Four screws close the lid of an outdoor vehicle body on a foam seal. Each needs a thread that also stops the lid at the right height. Datum: top face of the corner plate that carries the thread, on the screw's axis.

- Corner plate: steel, 1.9 mm thick, with a 12.2 mm hole; the part is welded to it.
- Lid underside 3.9 mm above the datum. The lid is 3 mm thick with a 10 mm hole.
- Screw M8 × 12 over a 1.6 mm washer.
- The nearest flange edge is 9 mm from the axis.
- Load: up to 440 N down, and about 1.1 kN sideways when the laden body twists.
- Coated with the body; 800 pieces a year.

One turned piece does both jobs: thread and stop. Its head is 3.9 mm high, so the lid lands on metal and the seal can't be crushed further, however hard the screw is tightened.

The head is 16 mm across. Less its chamfer, that leaves a 2.5 mm wide ring of contact outside the lid's 10 mm hole and 1 mm to the flange. A 12 mm shank drops into the plate's hole with 0.2 mm of play and centres the nut. It is 5 mm long and stands 3.1 mm out below, where a fillet weld can run round it.

The M8 thread goes through all 8.9 mm, and the screw fills about 7.4 mm of it. S235 welds readily, and turning, tapping and parting from bar suits 800 small round pieces. Both ends have 0.5 mm chamfers. The weld's life under repeated twisting remains to be tested.

The part in build123d (millimetres):

```python
"""Lid nut. A weld boss whose head stops the lid at the gasket's working height."""

from build123d import *

SHEET = 1.9
LEAD_IN = 0.5
FOAM_SET = 2
LID_NUT_D, LID_NUT_SHANK_D, LID_NUT_SHANK_L = 16, 12, 5
LID_NUT_H = SHEET + FOAM_SET
UP = (Align.CENTER, Align.CENTER, Align.MIN)
DOWN = (Align.CENTER, Align.CENTER, Align.MAX)

with BuildPart() as nut:
    Cylinder(LID_NUT_D / 2, LID_NUT_H, align=UP)
    Cylinder(LID_NUT_SHANK_D / 2, LID_NUT_SHANK_L, align=DOWN)
    ends = nut.edges().filter_by(GeomType.CIRCLE).sort_by(Axis.Z)
    chamfer([ends[0], ends[-1]], LEAD_IN)
    Hole(8 / 2)

result = nut.part
```
